- First gear of a steering servo's train, fixed on the motor's shaft.
- Heights are from the motor's front face. Shaft 1.5 mm, ending at 3.6 mm, with a light knurl of eight ridges, 1.58 mm over the ridges. The motor's own boss ends at 1.0 mm.
- It drives an acetal wheel: 50 teeth, module 0.3, 20 degrees, profile shift -0.4, centre distance 9 mm, from 2.3 to 3.3 mm high, with 0.25 mm of end play.
- It turns in a round recess that narrows to 4.6 mm, and is passed through it with the motor.
- 13,000 rpm free, 3 mN m at stall, lightly greased.
- 100,000 a year.

Centre distance and wheel fix the tooth count: 2 x 9 / 0.3 - 50 = 10. So few teeth would be undercut, so the profile is shifted out by 0.4, which matches the wheel. The tip is then 3.8 mm across and passes the recess.

The root is only 2.5 mm across, which leaves 0.5 mm of metal round the shaft. A full press fit would stretch that thin wall. The bore therefore has the shaft's own 1.5 mm, and only the knurl's ridges bite. They need to hold 3 mN m / 0.75 mm = 4 N.

The pinion is 2.3 mm long for a 1 mm wheel. The extra length gives grip on the shaft and covers the wheel's end play.

Free-cutting brass suits it: the blank is turned from bar in one chucking, then hobbed on its bore so that the teeth run true to it. A 0.1 mm lead-in at the bore starts it on the shaft.

CAD program (CadQuery, mm):

```python
"""Motor pinion. Heights run from its lower end, which stands 1.3 mm above the motor's front face."""

import math
import cadquery as cq

EDGE = 0.1
MODULE, PINION_TEETH, SHIFT = 0.3, 10, 0.4
PRESSURE_ANGLE = 20
PINION_L = 2.3
PINION_BORE = 1.5


def polar(radius, angle):
    return radius * math.cos(angle), radius * math.sin(angle)


def teeth():
    """Involute outline with round roots. A pinion points a tooth toward its mate."""
    alpha, pitch, step = math.radians(PRESSURE_ANGLE), MODULE * PINION_TEETH / 2, 2 * math.pi / PINION_TEETH
    base, tip = pitch * math.cos(alpha), MODULE * (PINION_TEETH / 2 + 1 + SHIFT)
    root = tip - 2.25 * MODULE
    form = max(base, root + 0.25 * MODULE)
    thickness = MODULE * (math.pi / 2 + 2 * SHIFT * math.tan(alpha))

    def half_angle(radius):
        roll = math.acos(base / radius)
        return thickness / (2 * pitch) + math.tan(alpha) - alpha - math.tan(roll) + roll

    radii = [form + (tip - form) * k / 4 for k in range(5)]
    outline = cq.Workplane("XY").moveTo(*polar(form, -half_angle(form)))
    for k in range(PINION_TEETH):
        turn = k * step
        rising, falling = ([polar(r, turn + side * half_angle(r)) for r in radii] for side in (-1, 1))
        outline = (
            outline.spline(rising[1:], includeCurrent=True)
            .threePointArc(polar(tip, turn), falling[-1])
            .spline(falling[-2::-1], includeCurrent=True)
            .threePointArc(polar(root, turn + step / 2), polar(form, turn + step - half_angle(form)))
        )
    return outline.close()


def make_motor_pinion():
    pinion = teeth().extrude(PINION_L)
    bore = cq.Workplane("XY").circle(PINION_BORE / 2).extrude(PINION_L)
    return (
        pinion.cut(bore)
        .faces("<Z")
        .edges(cq.selectors.NearestToPointSelector((0, 0, 0)))
        .chamfer(EDGE)
    )


result = make_motor_pinion()
```
